This link joins the shoulder and elbow of a welding robot with 3.1 m reach. Origin on the shoulder axis: y along it, z toward the elbow, x forward.

- Elbow axis at x 0, z 1015, parallel to the shoulder's.
- Both reducer outputs end at y −130. Shoulder: 244 mm across, twelve M16 on 190, a 12 mm dowel at radius 95. Elbow: 200 mm across, twelve M12 on 150, a dowel at radius 75. Dowel radii scatter by ±0.14.
- Peak torque 8000 N m at the shoulder, 2500 at the elbow. The forearm's load acts at y 0.
- The shoulder housing ends at y −118. The elbow housing sweeps past up to y −146, with a recess of radius 141 round the elbow axis.
- Stop pins: 36 mm at radius 255, 70° from x toward z (68 kN in a crash); 25 mm, 117 mm below the elbow axis.
- Three cables, up to 9 mm, pass from foot to elbow centre and must stay serviceable.
- The foot carries a lip seal, 404 mm across, that runs on the shoulder housing. A cable guard with a rim of 74 mm is pressed in at the elbow's centre.
- Two M16 eyes in the front edge help to lift the robot of 680 kg; the more loaded one bears 1.7 kN.
- IP65; 200 a year.

The forearm's load acts more than 150 mm beside this link, so it twists as well as bends. A closed hollow section resists both. I cast it in ductile iron, which is stiff and bears the stop pin's blow without cracking. At 200 a year a pattern and one core are cheaper than welding a curved box.

The shank's walls are 7.5 mm, its inner one 11. The floor of the elbow's recess is 6 mm where it reaches beyond the round head. Two round windows of 130 mm in the inner side support the core, and later give access to the cables. The shank's inner face lies at y −152, 6 mm clear of the elbow housing.

Each end is a recess open to the outside, where the output screws go in. They clamp 26.5 mm of iron. Both joint faces lie at y −130 and are bored in one set-up, which keeps the axes parallel.

The pilots centre the reducers. The dowels stand in radial slots that leave 1 mm at each end, so their scatter can't fight the pilots. A boss at the shank's front edge carries the 36 mm stop pin over 60 mm.

CAD program (build123d, mm):

```python
"""Upper arm."""

import math
from functools import cache
from typing import NamedTuple
from build123d import *

UPPER_ARM = 1015
STOCK, DRAFT, LEAD_IN, REAM_STOCK, REAM_ROOM = 3, 1.5, 0.5, 0.3, 1
PITCH = {3: 0.5, 4: 0.7, 5: 0.8, 6: 1, 8: 1.25, 10: 1.5, 12: 1.75, 16: 2, 20: 2.5}
TAP_DRILL = {3: 2.5, 4: 3.3, 5: 4.2, 6: 5, 8: 6.8, 10: 8.5, 12: 10.2, 16: 14, 20: 17.5}
CLEAR = {3: 3.4, 4: 4.5, 5: 5.5, 6: 6.6, 8: 9, 10: 11, 12: 13.5, 16: 17.5}
GAUGE_D, GAUGE_DEEP = 6, 6  # reamed seats on both sides of each axis, which the zeroing gauge joins
SLOT_PLAY, SLOT_TRAVEL, SLOT_DEEP = 0.02, 1, 16  # a dowel that only clocks stands in a radial slot: play across it, room to each end, depth
MID = (0, 0)


class Cut(NamedTuple):
    """Round cuts made from the side `way`, from one level along that axis to another. Spots are (y, z), (x, z) or (x, y).
    drill, tap, ream: holes; gauge: reamed to its floor; pocket: milled; seat: milled to H7, with a lead-in; spigot, neck: the ring from d out to `other`.
    groove: the same ring, for an O-ring. For a pocket or seat, `other` is the diameter that is open already."""
    kind: str
    way: str
    spots: tuple
    d: float
    start: float
    end: float
    other: float = 0


class Stop(NamedTuple):
    """A stop pin, and the polyurethane sleeve that damps it, if it has one."""
    d: float
    length: float
    sunk: float
    tight: float
    sleeve: float = 0
    sleeve_length: float = 0


def sin(degrees):
    return math.sin(math.radians(degrees))


def cos(degrees):
    return math.cos(math.radians(degrees))


def polar(radius, angle, centre=MID):
    return centre[0] + radius * cos(angle), centre[1] + radius * sin(angle)


def ring(pcd, count, first=0, centre=MID):
    return tuple(polar(pcd / 2, first + 360 * k / count, centre) for k in range(count))


def grid(firsts, seconds):
    return tuple((a, b) for a in firsts for b in seconds)


def moved(spots, by):
    return tuple((a + by[0], b + by[1]) for a, b in spots)


STOP = {1: Stop(42, 252, 70, 0.05, 56, 50), 2: Stop(36, 150, 74, 0.05, 48, 40), 3: Stop(25, 52, 28, 0.04), "arm": Stop(36, 100, 60, 0.05)}
TUBE_RIM = 7
EYE_SIZE = 16
EYE_DEEP = 24
OUTPUT_Y, ARM_FACE_Y = -130, -125  # faces of both main reducers' outputs and of the upper arm
OUTPUT_2_D = 244
OUTPUT_2_SCREWS = ring(190, 12, 15)
OUTPUT_2_DOWEL = polar(95, 0)
ZERO_2_ANGLE = 58
ZERO_2_R = 225
MOUTH_SEAL_D = 404
MOUTH_SEAL_STEP = 5
STOP_2_R = 255
STOP_2_ANGLE = 70
STOP_2_BOSS_R = 32
STOP_2_PIN = polar(STOP_2_R, STOP_2_ANGLE)
ARM_FOOT_R, ARM_RING_R, ARM_HEAD_R, ARM_BACK_R, ARM_FAR_Y, ARM_WALL = 206, 216, 137, 2600, -152, 7.5
HEAD = (0, UPPER_ARM)
ARM_FRONT = ((108, 1000), (40, 660, 1400), (42, 300, 480), (188, 80))
ARM_SIDE, ARM_SIDE_TILT = ((-262, 1250), (-288, 760, 3000), (-354, 135, 260), (-294, 20, 200), (-272, -330)), 24  # the outer face: y, z
FOOT_POCKET_R = 190
HEAD_POCKET_R = 122
HEAD_BAY = ((-56, 905), 92)
FLOOR_Y = -158
LID_Y = -204
FOOT_PORT, FOOT_PORT_D, FOOT_RAMP, FOOT_RAMP_Y = polar(172, 104), 54, polar(172, 111), -141
FOOT_LID_SCREWS = ring(310, 4, 60)
HEAD_LID_SCREWS = (polar(105, 30, HEAD), polar(105, 150, HEAD), (14, 893), (-124, 925))
ARM_WINDOWS, WINDOW_D, WINDOW_PCD, WINDOW_Y = ((-85, 350), (-88, 660)), 130, 154, -156
ARM_CLAMPS = grid((-30, 30), (0,)) + ((-100, 872), (-40, 845))
OUTPUT_3_D, TUBE_3_D = 200, 60
OUTPUT_3_SCREWS, OUTPUT_3_DOWEL = ring(150, 12, 15), polar(75, 0)
STOP_3_R = 117
ARM_EARTH = (-105, 950)
ARM_EYE_X, ARM_EYE_Y, ARM_EYE_SLOPES = 73, -250, {275: 21.5, 840: -11}  # height of each lifting thread, and the slope of the front face there
ARM_EYES = [Plane((ARM_EYE_X, ARM_EYE_Y, z), x_dir=(0, 1, 0), z_dir=(cos(slope), 0, sin(slope))) for z, slope in ARM_EYE_SLOPES.items()]
PLANES = {"X": Plane.YZ, "Y": Plane.XZ, "Z": Plane.XY}


def along(way):
    return Vector(*(float(way[-1] == axis) for axis in "XYZ")) * (-1 if way[0] == "-" else 1)


def point(way, level, spot=MID):
    return Vector({"X": (level, *spot), "Y": (spot[0], level, spot[1]), "Z": (*spot, level)}[way[-1]])


def on(way, level, spot=MID, spin=0):
    """The place of a round piece whose z axis points that way."""
    return Plane(point(way, level, spot), x_dir=(0, 1, 0) if way[-1] == "X" else (1, 0, 0), z_dir=along(way)).location * Rot(0, 0, spin)


def facing(axis, angle):
    """For cuts that run radially toward an axis: spots are (across, along the axis), and levels are radii."""
    outward = point(axis, 0, polar(1, angle))
    return Plane((0, 0, 0), x_dir=along("+" + axis).cross(outward), z_dir=outward)


def corners(points, closed=True):
    """For each pair of a point and its corner radius: where the line arrives, the middle of the arc, and where it leaves."""
    found = []
    for k, (here, radius) in enumerate(points):
        if not radius or not closed and k in (0, len(points) - 1):
            found.append((here, None, here))
            continue
        back, ahead = ((points[n % len(points)][0] - here).normalized() for n in (k - 1, k + 1))
        half = back.get_angle(ahead) / 2
        reach = radius * cos(half) / sin(half)
        found.append((here + back * reach, here + (back + ahead).normalized() * (radius / sin(half) - radius), here + ahead * reach))
    return found


def outline(points):
    """A sketch through (x, y) or (x, y, corner radius)."""
    found, edges = corners([(Vector(p[0], p[1]), p[2] if len(p) > 2 else 0) for p in points]), []
    for (arrive, middle, leave), (following, _, _) in zip(found, found[1:] + found[:1]):
        if middle is not None:
            edges.append(Edge.make_three_point_arc(arrive, middle, leave))
        if (following - leave).length > 1e-6:
            edges.append(Edge.make_line(leave, following))
    return upward(Face(Wire(edges)))


def upward(face):
    return face if face.normal_at().Z > 0 else -face


def disc(radius, centre=MID):
    return Face(Wire.make_circle(radius, Plane((*centre, 0))))


def box(x0, x1, y0, y1, radius=0):
    return outline([(x0, y0, radius), (x1, y0, radius), (x1, y1, radius), (x0, y1, radius)])


def inset(face, by):
    return upward(Face(face.outer_wire().offset_2d(-by)))


def hull(centre_a, radius_a, centre_b, radius_b):
    """Two circles and the tangents between them."""
    heading = math.degrees(math.atan2(centre_b[1] - centre_a[1], centre_b[0] - centre_a[0]))
    spread = math.degrees(math.acos((radius_a - radius_b) / math.dist(centre_a, centre_b)))
    a = [polar(radius_a, heading + turn, centre_a) for turn in (spread, 180, -spread)]
    b = [polar(radius_b, heading + turn, centre_b) for turn in (-spread, 0, spread)]
    return upward(Face(Wire([Edge.make_three_point_arc(*a), Edge.make_line(a[2], b[0]), Edge.make_three_point_arc(*b), Edge.make_line(b[2], a[0])])))


def dowel_slot(d, spot, centre=MID):
    """For a dowel that clocks a piece about this centre, and leaves its distance free; the spot counts from the centre."""
    heading = math.degrees(math.atan2(spot[1], spot[0]))
    inner, outer = (polar(math.hypot(*spot) + side * SLOT_TRAVEL, heading, centre) for side in (-1, 1))
    return hull(inner, (d + SLOT_PLAY) / 2, outer, (d + SLOT_PLAY) / 2)


def prism(sketch, axis, start, end, draft=0):
    """The sketch extruded along an axis from one level to another, narrowing by the draft."""
    face, run = (PLANES[axis[-1]] * sketch).moved(Location(point(axis, start))), point(axis, end - start)
    if not draft:
        return Solid.extrude(face, run)
    face = face if face.normal_at().dot(run) > 0 else -face
    straight = Solid.extrude(face, run)
    return straight.draft([f for f in straight.faces() if abs(f.normal_at().dot(run.normalized())) < 1e-6], Plane(face.center(), z_dir=run), draft)


def turned(profile, axis="Z", spot=MID):
    """A profile of (radius, level) revolved about an axis."""
    return Solid.revolve(Plane.XZ * outline(profile), 360, Axis.Z).moved(on("+" + axis[-1], 0, spot))


def rod(axis, spot, d, start, end, d_end=None):
    return turned([(0, start), (d / 2, start), ((d_end or d) / 2, end), (0, end)], axis, spot)


def boss(axis, spot, d, free, root):
    """A cast boss, d across at its free end."""
    return rod(axis, spot, d, free, root, d + 2 * abs(root - free) * sin(2))


def tools_of(cut):
    """What one Cut takes away."""
    inward, r = math.copysign(1, cut.end - cut.start), cut.d / 2
    if cut.kind == "tap":
        core, bottom = TAP_DRILL[cut.d] / 2, cut.end + inward * 3 * PITCH[cut.d]
        profile = [(0, cut.start), (r, cut.start), (r, cut.end), (core, cut.end), (core, bottom), (0, bottom)]
    elif cut.kind == "ream":
        core, bottom = r - REAM_STOCK / 2, cut.end + inward * REAM_ROOM
        profile = [(0, cut.start), (r, cut.start), (r, cut.end), (core, cut.end), (core, bottom), (0, bottom)]
    elif cut.kind == "seat":
        profile = [(0, cut.start), (r + LEAD_IN, cut.start), (r, cut.start + inward * LEAD_IN), (r, cut.end), (0, cut.end)]
    elif cut.kind == "spigot":
        profile = [(r - LEAD_IN, cut.start), (cut.other / 2, cut.start), (cut.other / 2, cut.end), (r, cut.end), (r, cut.start + inward * LEAD_IN)]
    elif cut.kind in ("neck", "groove"):
        profile = [(r, cut.start), (cut.other / 2, cut.start), (cut.other / 2, cut.end), (r, cut.end)]
    else:
        profile = [(0, cut.start), (r, cut.start), (r, cut.end), (0, cut.end)]
    return [turned(profile, cut.way, spot) for spot in cut.spots]


def machine(*cuts, plane=None):
    """Takes the cuts out of the part that is being built; with a plane, they are given on that slanted face."""
    if cuts:
        remove(*(tool.moved(plane.location) if plane else tool for cut in cuts for tool in tools_of(cut)))


def remove(*solids):
    add(list(solids), mode=Mode.SUBTRACT)


def keep(solid):
    add(solid, mode=Mode.INTERSECT)


def gauge_seat(way, spot, level):
    return Cut("gauge", way, (spot,), GAUGE_D, level, level + GAUGE_DEEP * (1 if way[0] == "-" else -1))


def zero_lug(radius):
    """A lug on the arm's foot; it carries a gauge seat of the shoulder axis."""
    return hull(polar(ZERO_2_R - 9, ZERO_2_ANGLE), 9, polar(radius - 8, ZERO_2_ANGLE), 15)


ZERO_2_SIDE = facing("Y", ZERO_2_ANGLE)


@cache
def arm_outline():
    """Foot, head and the bowed shank between them; the back is one arc that touches both."""
    to_foot, to_head = ARM_BACK_R - ARM_FOOT_R, ARM_BACK_R - ARM_HEAD_R
    centre_z = (to_foot ** 2 - to_head ** 2 + UPPER_ARM ** 2) / (2 * UPPER_ARM)
    centre = Vector(math.sqrt(to_foot ** 2 - centre_z ** 2), centre_z)
    low, high = (centre + (Vector(*end) - centre).normalized() * ARM_BACK_R for end in (MID, HEAD))
    neck, toe = Vector(*polar(ARM_HEAD_R, -50, HEAD)), Vector(*polar(ARM_FOOT_R, 30))
    front = corners([(neck, 0), *((Vector(x, z), r) for x, z, r in ARM_FRONT[1:-1]), (toe, 0)], closed=False)
    edges = [Edge.make_three_point_arc(toe, (0, -ARM_FOOT_R), low), Edge.make_three_point_arc(low, centre - Vector(ARM_BACK_R, 0), high),
             Edge.make_three_point_arc(high, (ARM_HEAD_R, UPPER_ARM), neck)]
    edges += [Edge.make_three_point_arc(*bend) for bend in front[1:-1]] + [Edge.make_line(a[2], b[0]) for a, b in zip(front, front[1:])]
    return upward(Face(Wire(edges)))


def arm_side(wall):
    """All that lies within the arm's outer face."""
    return prism(outline([(p[0] + wall, *p[1:]) for p in ARM_SIDE] + [(0, ARM_SIDE[-1][1]), (0, ARM_SIDE[0][1])]), "X", -900, 400).rotate(Axis.Y, ARM_SIDE_TILT)


def head_pocket(grown=0):
    return hull(HEAD, HEAD_POCKET_R + grown, HEAD_BAY[0], HEAD_BAY[1] + grown)


@cache
def arm_body():
    with BuildPart() as recesses:
        add([prism(sketch, "Y", -370, FLOOR_Y, DRAFT) for sketch in (disc(FOOT_POCKET_R + 2), head_pocket(4))])
        fillet(recesses.edges().group_by(Axis.Y)[-1], 5)
        remove(*(boss("Y", spot, 24, LID_Y - 2, FLOOR_Y + 1) for spot in FOOT_LID_SCREWS + HEAD_LID_SCREWS))
    with BuildPart() as part:
        add(prism(arm_outline(), "Y", ARM_FAR_Y, -380, 1))
        keep(arm_side(0))
        fillet([e for e in part.edges() if e.bounding_box().max.Y < -260], 6)
        add(turned([(0, ARM_FAR_Y - 1), (ARM_FOOT_R - 4, ARM_FAR_Y - 1), (ARM_FOOT_R - 4, ARM_FAR_Y - 9), (ARM_RING_R, ARM_FAR_Y), (ARM_RING_R - 1, ARM_FACE_Y + STOCK), (70, ARM_FACE_Y + STOCK), (62, -138), (0, -138)], "Y"))
        add(rod("Y", HEAD, 2 * ARM_HEAD_R - 1, ARM_FAR_Y, ARM_FACE_Y + STOCK, 2 * ARM_HEAD_R - 3))
        add(prism(hull(STOP_2_PIN, STOP_2_BOSS_R, polar(STOP_2_R - 45, STOP_2_ANGLE + 8), 36), "Y", ARM_FAR_Y, ARM_FAR_Y - STOP["arm"].sunk - 8, 2))
        add(prism(zero_lug(ARM_RING_R), "Y", ARM_FAR_Y, ARM_FACE_Y - MOUTH_SEAL_STEP + 1, 2))
        remove(recesses.part)
    return part.part


@cache
def arm_room():
    """The hollow of the shank, its two windows, and the ports through which the harness passes to the recesses."""
    with BuildPart() as part:
        add(prism(inset(arm_outline(), ARM_WALL), "Y", ARM_FAR_Y - 11, -380, 1))
        keep(arm_side(ARM_WALL))
        keep(prism(box(-300, 300, 120, 900), "Y", -400, 0))
        remove(rod("Y", MID, 2 * (FOOT_POCKET_R + 11), -400, 0), prism(head_pocket(13), "Y", -400, 0))
        remove(boss("Y", STOP_2_PIN, 2 * STOP_2_BOSS_R - 2, ARM_FAR_Y - STOP["arm"].sunk - 8, ARM_FAR_Y))
        remove(*(boss("Y", spot, WINDOW_PCD + 26, ARM_FAR_Y - 18, ARM_FAR_Y) for spot in ARM_WINDOWS))
        remove(*(eye.location * boss("Z", MID, 30, -EYE_DEEP - beyond, 0) for eye, beyond in zip(ARM_EYES, (12, 30))))  # the upper boss runs into the head's wall
        add([rod("Y", spot, WINDOW_D, ARM_FAR_Y - 30, ARM_FAR_Y + 50) for spot in ARM_WINDOWS])
        add([prism(box(x - 36, x + 36, LID_Y + 3, FLOOR_Y - 7, 8), "Z", low, high) for x, low, high in ((FOOT_PORT[0], 150, 230), (HEAD_BAY[0][0], 775, 850))])
    return part.part


ARM_WINDOW_SCREWS = tuple(spot for centre in ARM_WINDOWS for spot in ring(WINDOW_PCD, 4, 45, centre))
STOP_3_PIN = polar(STOP_3_R, 270, HEAD)
ARM_JIG = (Cut("tap", "-Y", ARM_CLAMPS, 8, FLOOR_Y, -135), Cut("tap", "-Y", (ARM_EARTH,), 6, FLOOR_Y, FLOOR_Y + 10))
EYE_TAP = Cut("tap", "+Z", (MID,), EYE_SIZE, 0.5, -EYE_DEEP)
ARM_GAUGES = gauge_seat("+Z", (0, ARM_FAR_Y + 11), ZERO_2_R), gauge_seat("+X", (ARM_FAR_Y - 14, UPPER_ARM), ARM_HEAD_R)
ARM_FAR = (Cut("pocket", "+Y", (MID,), 2 * ARM_RING_R + 4, ARM_FACE_Y + STOCK, ARM_FACE_Y, 120),
           Cut("spigot", "+Y", (MID,), MOUTH_SEAL_D, ARM_FACE_Y, ARM_FACE_Y - MOUTH_SEAL_STEP, 2 * ZERO_2_R + 4),
           Cut("pocket", "+Y", (HEAD,), 2 * ARM_HEAD_R + 4, ARM_FACE_Y + STOCK, ARM_FACE_Y),
           Cut("seat", "+Y", (MID,), OUTPUT_2_D, ARM_FACE_Y, OUTPUT_Y, 120),
           Cut("seat", "+Y", (HEAD,), OUTPUT_3_D, ARM_FACE_Y, OUTPUT_Y),
           Cut("seat", "+Y", (HEAD,), TUBE_3_D + 2 * TUBE_RIM, OUTPUT_Y, OUTPUT_Y - 5),
           Cut("pocket", "+Y", (HEAD,), TUBE_3_D + 2, OUTPUT_Y - 5, FLOOR_Y - 1),
           Cut("pocket", "+Y", (FOOT_PORT,), FOOT_PORT_D, ARM_FACE_Y, LID_Y + 6),
           Cut("pocket", "+Y", (FOOT_RAMP,), FOOT_PORT_D, ARM_FACE_Y, FOOT_RAMP_Y),
           Cut("pocket", "+Y", ARM_WINDOWS, WINDOW_PCD + 22, ARM_FAR_Y, WINDOW_Y, WINDOW_D),
           Cut("drill", "+Y", OUTPUT_2_SCREWS, CLEAR[16], OUTPUT_Y, FLOOR_Y - 1),
           Cut("drill", "+Y", moved(OUTPUT_3_SCREWS, HEAD), CLEAR[12], OUTPUT_Y, FLOOR_Y - 1),
           Cut("seat", "+Y", (STOP_2_PIN,), STOP["arm"].d, ARM_FAR_Y, ARM_FAR_Y - STOP["arm"].sunk),
           Cut("seat", "+Y", (STOP_3_PIN,), STOP[3].d, ARM_FACE_Y, ARM_FACE_Y - STOP[3].sunk),
           Cut("tap", "+Y", ARM_WINDOW_SCREWS, 6, WINDOW_Y, ARM_FAR_Y - 21))
ARM_SLOTS = {"shoulder": dowel_slot(12, OUTPUT_2_DOWEL), "elbow": dowel_slot(12, OUTPUT_3_DOWEL, HEAD)}
ARM_NEAR = (Cut("pocket", "-Y", OUTPUT_2_SCREWS, 28, FLOOR_Y - 1, FLOOR_Y + 1.5),
            Cut("pocket", "-Y", moved(OUTPUT_3_SCREWS, HEAD), 22, FLOOR_Y - 1, FLOOR_Y + 1.5),
            Cut("pocket", "-Y", FOOT_LID_SCREWS + HEAD_LID_SCREWS, 26, LID_Y - 2, LID_Y),
            Cut("tap", "-Y", FOOT_LID_SCREWS + HEAD_LID_SCREWS, 6, LID_Y, LID_Y + 13))

with BuildPart() as part:
    add(arm_body())
    remove(arm_room())
    machine(*ARM_JIG, *ARM_FAR, *ARM_NEAR, ARM_GAUGES[1])
    remove(*(prism(slot, "Y", OUTPUT_Y, OUTPUT_Y - SLOT_DEEP) for slot in ARM_SLOTS.values()))
    machine(ARM_GAUGES[0], plane=ZERO_2_SIDE)
    for eye in ARM_EYES:
        machine(EYE_TAP, plane=eye)

result = part.part
```
